A robot is lifted by two steel tubes that take a truck's fork blades. Each tube rests on one stay that comes out from the column, and we need the piece between stay and tube.

The stay is a hollow section 80 mm wide with a flat top. Its outer end is our datum. The fork tube lies across it, 180 mm wide, 240 mm long and with 5 mm walls. Its side walls stand 72 mm inward and 108 mm outward of the datum. The stay passes 20 mm off the tube's mid-length.

Design for twice the robot's 685 kg, shared by both sides: 6.7 kN upward at the middle of the tube's width, 18 mm beyond the stay's end. The tube's thin floor must not take this at one edge. Expect knocks from forks. We need 3,000 a year.

The stay ends short of the tube's middle, and the tube's floor is only 5 mm thick. A flat plate between them spreads the pull before it reaches that floor.

It is 12 mm S235, laser-cut to 104 x 160 mm, a grade that welds readily to both hollow sections. The 160 mm run across the tube, from 82 mm inward of the stay's end to 78 mm beyond it. The fork lifts the tube by its roof, so each side wall brings half the load down to the tube's floor. The inner wall stands over the stay. The outer one, whose middle is 105.5 mm beyond the stay's end, bends the plate there with 3,360 N × 0.1055 m = 354 N m. Its section there is 104 × 12² / 6 = 2,500 mm³, so it bears about 142 MPa, and S235 yields at 235.

The weak spot is the tube's floor, as the outer wall stands beyond the plate. The floor carries that wall's half over the 27.5 mm from the wall's middle to the plate's end, which bends it with 3,360 N × 0.0275 m = 92 N m. Over the plate's width alone its section is 104 × 5² / 6 = 433 mm³, so it bears about 213 MPa. The tube is of S235 too, so its floor holds, but with only a tenth to spare.

The edges are placed for welding. The plate is 12 mm wider than the stay on each side. At the inner end it stands 10 mm out past the tube's wall, and at the outer end it stops 30 mm short of the other wall. Every seam is then an open corner. It needs no holes and no folds.

The model, in CadQuery:

```python
"""Pocket saddle. The origin is the middle of its underside, 2 mm inward of the stay's end; y runs along the stay, and z up to the fork tube."""

import cadquery as cq

POCKET_SADDLE = (104, 160, 12)

result = cq.Workplane("XY").box(*POCKET_SADDLE, centered=(True, True, False))
```
